At the closed end of a 50 mm air cylinder, a cover has to hold 1.0 MPa and take the piston's blows, up to about 9 kN, through a bumper. From the face that rests on the body's shoulder, the cover lies in a 52 mm bore, slides in over an O-ring that the bore carries 1.1 to 3.1 mm back, and is held by a size 52 ring that starts 4.3 mm back and leaves about 41 mm free inside its lugs, but only 38.6 mm while it is squeezed to pass the bore; the body ends 9.5 mm back. The bumper seats on that same first face, with a 28 mm bore and a foot 1.4 mm thick, and the piston's bolt head, 16 mm across, comes through it to 2.5 mm behind the face at rest and 1.7 mm further in a hard stop. Yearly need: 1,200.

The bolt head decides the shape. It needs a pocket 4.5 mm deep, but the rim can be only 4.3 mm thick in front of the ring. So the middle bulges to the rear as a 28 mm boss, 3 mm high, which leaves 2.8 mm of metal behind the pocket and still ends inside the body. The pocket is 19 mm wide.

Rim and boss meet in a sloping foot with a 4 mm radius, because the blow bends the cover just there. The foot stays inside the ring's lugs.

On the piston's side a hub stands 2.5 mm out, with a 27.8 mm neck and a 29.2 mm lip for the bumper to snap over. The rim's leading edge has a 0.5 mm chamfer, so that it slides over the O-ring without cutting it.

It is turned from 6061-T6 bar, parted off, faced in soft jaws and anodised.

The part in OpenSCAD (millimetres):

```openscad
// Head cover. Origin: the face that bears on the shoulder in the body.

$fn = 96;

STROKE = 50;
BODY_L = 94;
SLIP_FIT = 0.05;
EDGE = 0.3;  // broken edge
LEAD = 0.5;  // lead-in chamfer
SEAT_D = 52;
FRONT_SEAT = 10.5;  // depths
REAR_SEAT = 9.5;
COVER_LAND = 3;
COVER_RING_WIDTH = 2.2;  // JIS B 2804, size 52
COVER_X = COVER_LAND + COVER_RING_WIDTH;
BOLT_HEAD_H = 10;
BUMPER_T = 4.5;
HUB_NECK_D = 27.8;
HUB_NECK_L = 1.6;
HUB_LIP_D = 29.2;
HUB_L = 2.5;
HUB_LEAD = 0.7;
OVERTRAVEL = BUMPER_T - HUB_L;  // a bumper gives so far before metal meets
SHOULDER_L = 2;
HEAD_T = REAR_SEAT - COVER_X;
HEAD_BOSS_D = 28;
HEAD_BOSS_L = 3;
HEAD_POCKET_D = 19;
HEAD_FOOT_D = HEAD_BOSS_D + 2 * HEAD_BOSS_L;  // the boss blends into the rim, inside the closed ring's lugs
HEAD_ROOT_R = 4;
HOLDER_T = 2.5;
HOLDER_X = FRONT_SEAT + SHOULDER_L + BUMPER_T + STROKE;
PISTON_X = HOLDER_X + HOLDER_T;
HEAD_X = BODY_L - REAR_SEAT;
PISTON_RECESS = 4.5;
PISTON_WEB = 3;
PISTON_BOLT_X = PISTON_X + PISTON_RECESS + PISTON_WEB;
HEAD_POCKET_Z = PISTON_BOLT_X + BOLT_HEAD_H + OVERTRAVEL - HEAD_X;  // the head cover's pocket clears the bolt

rim = SEAT_D - SLIP_FIT;

// Fillet between the rim's face and the 45 degree flank of the boss.
root_x = HEAD_FOOT_D / 2 + HEAD_ROOT_R * tan(22.5);
root_z = HEAD_T + HEAD_ROOT_R;
root_steps = 12;
root = [for (i = [0 : root_steps])
    let (a = 270 - 45 * i / root_steps)
    [root_x + HEAD_ROOT_R * cos(a), root_z + HEAD_ROOT_R * sin(a)]];

module half_section() {
    polygon(concat(
        [
            // pocket
            [0, HEAD_POCKET_Z],
            [HEAD_POCKET_D / 2, HEAD_POCKET_Z],
            [HEAD_POCKET_D / 2, EDGE - HUB_L],
            [HEAD_POCKET_D / 2 + EDGE, -HUB_L],
            // hub, with the neck behind its lip
            [HUB_LIP_D / 2 - HUB_LEAD, -HUB_L],
            [HUB_LIP_D / 2, HUB_LEAD - HUB_L],
            [HUB_LIP_D / 2, -HUB_NECK_L],
            [HUB_NECK_D / 2, -HUB_NECK_L],
            [HUB_NECK_D / 2, 0],
            // rim
            [rim / 2 - LEAD, 0],
            [rim / 2, LEAD],
            [rim / 2, HEAD_T - EDGE],
            [rim / 2 - EDGE, HEAD_T]
        ],
        root,
        [
            // boss
            [HEAD_BOSS_D / 2, HEAD_T + HEAD_BOSS_L],
            [0, HEAD_T + HEAD_BOSS_L]
        ]
    ));
}

rotate_extrude() half_section();
```
